A 55 g camera nods by 25 degrees up and down inside a robot's sealed head. It hangs between two side pieces; design these. The datum is the nodding axis, at the lens's front, with x to the rear.
- Camera body: 30 × 30 × 30, from x = 14 to 44, with two M3 threads in each side at x = 37, 9 above and below the middle.
- Fixed steel pins, 3 mm, form the axis. Their bracket's ears stand 3.6 from the camera's sides, with a 0.5 mm washer between.
- A 3 mm drive pin beside one side of the camera moves between 22 and 27.9 from the axis, with under 20 N.
- The front passes into a 46 mm round window, whose wall ends at x = 8 at most. Its glass begins at x = -5.
- No lubrication. 200 a year.

Steel pins turn and slide in these pieces with no grease, so I choose brass. The forces are tiny, and flat sheet is enough: 3 mm, cut by laser. With the 0.5 mm washer that leaves 0.1 of side play in the 3.6 available.

Nothing may stand proud on the outside, so the M3 screws are countersunk.

Behind, the cheek is as high as the camera, 30. In front it narrows to a nose 9 high that reaches 4 past the axis. With the camera level only the nose enters the window; the wide part starts behind the wall. At full nod the start of its slope dips 2.7 into the window, and still clears the edge by at least 0.3.

The axis hole is reamed to 3.1. The drive pin's slot is 3.2 wide and lets the pin's centre run from 21 to 29, 1 mm more than it needs at each end. The outline is symmetrical, so one piece serves left and right; the undriven one simply has a spare slot.

The model, in build123d:

```python
"""Camera cradle. One of two cheeks on the camera's sides. It lies flat."""

from build123d import *

CAMERA_SIZE, CAMERA_HOLES, CAMERA_SIDE_HOLES, LENS_LENGTH = 30, 18, 8, 14
SERVO_X = 46
HORN_R = 24
TILT_PIN_D = 3
CLEAR = {3: 3.4, 4: 4.5, 5: 5.5, 6: 6.6, 8: 9, 10: 11, 12: 13.5, 16: 18}
UP = (0, 0, 1)
DOWN = (0, 0, -1)
SIDES = (-1, 1)
STANDING = (Align.CENTER, Align.CENTER, Align.MIN)
CUT = Mode.SUBTRACT


def level(points, z):
    return [(x, y, z) for x, y in points]


def facing(point, way):
    """The place at point whose z axis looks along way."""
    return Plane(point, z_dir=way).location


def outline(*points, on=Plane.XY):
    """A polygon through (x, y), or (x, y, radius) for a round corner."""
    with BuildSketch(on) as sketch:
        with BuildLine():
            Polyline(*[p[:2] for p in points], close=True)
        make_face()
        for x, y, radius in (p for p in points if len(p) > 2):
            fillet(sketch.vertices().sort_by_distance((x, y, 0))[0], radius)
    return sketch.sketch


def boss(points, way, d, length, mode=Mode.ADD):
    with Locations(*[facing(p, way) for p in points]):
        Cylinder(d / 2, length, align=STANDING, mode=mode)


def drill(points, way, d, depth):
    boss(points, way, d, depth, CUT)


def countersink(points, way, d, depth):
    drill(points, way, CLEAR[d], depth)
    with Locations(*[facing(p, way) for p in points]):
        Cone(1.12 * d, 0, 1.12 * d, align=STANDING, mode=CUT)


CRADLE_T = 3
CAMERA_BACK = LENS_LENGTH + CAMERA_SIZE
CRADLE_SCREWS = [(LENS_LENGTH + CAMERA_SIZE / 2 + CAMERA_SIDE_HOLES, side * CAMERA_HOLES / 2) for side in SIDES]

half = [(-4, 4.5, 4), (8, 4.5), (LENS_LENGTH + 6, CAMERA_SIZE / 2, 3), (CAMERA_BACK, CAMERA_SIZE / 2, 3)]
with BuildPart() as part:
    with BuildSketch():
        add(outline(*[(x, -y, *more) for x, y, *more in half], *half[::-1]))
        with Locations((SERVO_X - HORN_R + 3, 0)):
            SlotCenterToCenter(8, TILT_PIN_D + 0.2, mode=CUT)
    extrude(amount=CRADLE_T)
    drill([(0, 0, 0)], UP, TILT_PIN_D + 0.1, CRADLE_T)
    countersink(level(CRADLE_SCREWS, CRADLE_T), DOWN, 3, CRADLE_T)

result = part.part
```
